The job is to press a flexible ball bearing into an oval, 0.28 mm over its radius on one axis and 0.28 mm under it on the other, while turning at up to 8,500 rpm. The bearing has a 19.5 mm bore, is 4.5 mm wide, has an inner ring 0.85 mm thick, and lies from 0 to 4.5 mm, counted from its motor-side face; the cam floats 0.3 mm each way round an 11.8 mm neck and is driven by a plate whose face lies at 6.5 mm, with tongues 2.99 mm wide and 1.5 mm high toward the cam, 18 mm from tip to tip. On the motor side, a 14.5 mm washer, 0.46 mm thick, lies on a bearing face at -1.4 mm and needs 0.14 mm of play; thrust is 50 N either way, torque 0.24 N m with shocks of 0.49 N m, in grease, for 1,200 gearheads a year with one cam each.

An oval can't be turned simply, so the cam is milled from a sawn slug of C45. Nose, oval and bore come in one set-up, so they share an axis; the second faces the back and cuts the slot. The loads are small, and the hard running surfaces belong to the bearing, so the cam is neither hardened nor ground.

The oval is built of four tangent arcs, of 9.08 and 10.44 mm radius. It measures 20.08 by 18.96 mm, which includes 0.02 mm of press in the bearing's bore.

A rim 21 mm across and 2 mm thick stops the inner ring and stays clear of the balls. It also holds the driving slot, 3 mm wide and 1.7 mm deep, which leaves 0.2 mm under the tongues. The bore is 12.4 mm, for the float, and a 15 mm nose, 0.8 mm high, meets the washer.

The model, in build123d:

```python
"""Wave cam. z = 0 is the oval's free end; the rim behind it stops the flexible bearing and takes the slider's tongues."""

from math import sqrt
from build123d import *

LEAD = 0.3  # lead-in chamfer
WAVE = 0.28  # the oval's rise over the round radius on its long axis, and its drop under it on the short one
CUP_Y = 13
WAVE_BORE, CAM_W, CAM_BORE = 19.5, 4.5, 12.4  # the cam floats 0.3 each way on the hub's neck
CAM_D = WAVE_BORE + 0.02  # press fit in the flexible bearing, milled to suit the measured bearing and gears that it is matched with
CAM_NOSE_D, CAM_RIM_D, CAM_RIM_T = 15, 21, 2
CAM_SLOT_W, CAM_SLOT_DEPTH = 3, 1.7
WASHER_ROOM = 0.6
BEARING_Y = 6.6
BEARING_W = 5
THROAT_Y = BEARING_Y + BEARING_W
WAVE_Y = CUP_Y
CAM_NOSE_H = WAVE_Y - THROAT_Y - WASHER_ROOM
UP = (Align.CENTER, Align.CENTER, Align.MIN)
DOWN = (Align.CENTER, Align.CENTER, Align.MAX)


def oval_joints(d):
    """An oval of four tangent arcs, WAVE over d / 2 on x and WAVE under it on y: where its arcs meet, the radius of its ends and that of its flanks."""
    offset = 2 * WAVE / (2 - sqrt(2))
    end_r, flank_r = d / 2 + WAVE - offset, d / 2 - WAVE + offset
    return (offset + end_r / sqrt(2), end_r / sqrt(2)), end_r, flank_r


def oval(d, z=0):
    (x, y), end_r, flank_r = oval_joints(d)
    with BuildLine(Plane.XY.offset(z), mode=Mode.PRIVATE) as line:
        RadiusArc((x, -y), (x, y), -end_r)
        RadiusArc((x, y), (-x, y), -flank_r)
        RadiusArc((-x, y), (-x, -y), -end_r)
        RadiusArc((-x, -y), (x, -y), -flank_r)
    return Wire(line.line.edges())


top = CAM_W + CAM_RIM_T
with BuildPart() as cam:
    extrude(Face(oval(CAM_D)), CAM_W, dir=(0, 0, 1))  # finish-milled, not ground
    chamfer(cam.edges().group_by(Axis.Z)[0], LEAD)
    Cylinder(CAM_NOSE_D / 2, CAM_NOSE_H, align=DOWN)
    with Locations((0, 0, CAM_W)):
        Cylinder(CAM_RIM_D / 2, CAM_RIM_T, align=UP)
    Hole(CAM_BORE / 2)
    with Locations((0, 0, top)):
        Box(2 * CAM_RIM_D, CAM_SLOT_W, CAM_SLOT_DEPTH, align=DOWN, mode=Mode.SUBTRACT)

result = cam.part
```
